Background: the front of an actuator's tube must be closed round a sliding rod, and this piece also houses the rod's seal.
- Datum: the tube's front face, on the axis.
- Tube: 16 mm round cut to 12 mm high. Its bore is 10 mm high and 9.2 mm wide between rails, opened to 10.8 mm round at the mouth.
- A rod guide, 10.75 mm across, fills that mouth and ends level with the datum.
- Rod: 9 mm across, sliding 50 mm.
- Seal: O-ring 9 x 1 mm, to be squeezed about 20%; it drags with about 4 N.
- The front eye, no wider than the rod, leaves 2.6 mm ahead of the datum when the rod is in.
- A circuit board in the tube stops against this piece.
- IP54, -10 to 50 °C. Yearly need: 50,000.

Only the seal's drag loads this piece, so length and sealing decide its shape. The flange is 2 mm thick and follows the tube's outline. Its gland is 10.6 mm across: round a 9 mm rod that leaves 0.8 mm for the 1 mm cord, a 20% squeeze. At 1.3 mm long, the gland is 76% full.

The gland is open at the back, where the guide's face closes it. That avoids an undercut in the mould and lets the O-ring be fitted first. In front, 0.7 mm of material with a 9.3 mm hole keeps the ring in and clears the rod.

The guide fills the middle of the tube, so four prongs, 4 mm long, reach into the bore's corners outside it. They have 0.05 mm of play a side for adhesive. The piece is moulded in PA6-GF30, and its gate sits on top of the flange, away from the seal.

The part in CadQuery (millimetres):

```python
"""Front cap. Along z from the tube's end. Four prongs are bonded in the corners of the bore, outside the guide."""

import math

import cadquery as cq

LEAD_IN = 0.3  # widens the gland's mouth by so much across
TUBE_D, TUBE_H = 16, 12
TUBE_WALL = 1
TUBE_PLAY = 0.1  # of the prongs across the bore, half of it a side, where adhesive fills it
RAIL_Y = 4.6
BORE_H = TUBE_H - 2 * TUBE_WALL
CAP_T = 2
PIP_D, PIP_H = 0.9, 0.15  # the gate's stub on top of the cap
PRONG_Y, PRONG_Z, PRONG_L = 3.1, 3.6, 4  # the cap's four prongs fill the bore's corners beyond these
GLAND_D = 10.6
GLAND_L = 1.3
CAP_BORE = 9.3


def turned(points):
    """A body of revolution about z, from the (diameter, z) corners of its half section."""
    return (
        cq.Workplane("XZ")
        .polyline([(d / 2, z) for d, z in points])
        .close()
        .revolve(360, (0, 0, 0), (0, 1, 0))
    )


def flatted(d, across, corner):
    """A circle with a flat above and below, and rounded corners."""
    r, y = d / 2 - corner, across / 2 - corner
    x = math.sqrt(r**2 - y**2)
    return (
        cq.Workplane("XY")
        .moveTo(-x, y)
        .lineTo(x, y)
        .threePointArc((r, 0), (x, -y))
        .lineTo(-x, -y)
        .threePointArc((-r, 0), (-x, y))
        .close()
        .offset2D(corner)
    )


def cap_bore():
    """The O-ring's gland, which the guide closes from behind, and the rod's hole."""
    return turned([(0, 0), (GLAND_D + LEAD_IN, 0), (GLAND_D, LEAD_IN / 2), (GLAND_D, GLAND_L), (CAP_BORE, GLAND_L), (CAP_BORE, CAP_T), (0, CAP_T)])


flange = flatted(TUBE_D, TUBE_H, 0.5).extrude(CAP_T, taper=1).edges(">Z").fillet(0.3)

prong_section = (
    cq.Sketch()
    .rect(2 * RAIL_Y - TUBE_PLAY, BORE_H - TUBE_PLAY)
    .vertices()
    .fillet(0.3)
    .reset()
    .circle((GLAND_D + LEAD_IN) / 2, mode="s")
    .rect(2 * PRONG_Y, TUBE_H, mode="s")
    .rect(TUBE_D, 2 * PRONG_Z, mode="s")
)
prongs = cq.Workplane("XY").placeSketch(prong_section).extrude(-PRONG_L, taper=0.5)

pip = (
    cq.Workplane("XY")
    .box(PIP_D, 2 * PIP_H, PIP_D, centered=(True, True, False))
    .translate((0, TUBE_H / 2, 0))
)

result = flange.union(prongs).union(pip).cut(cap_bore())
```
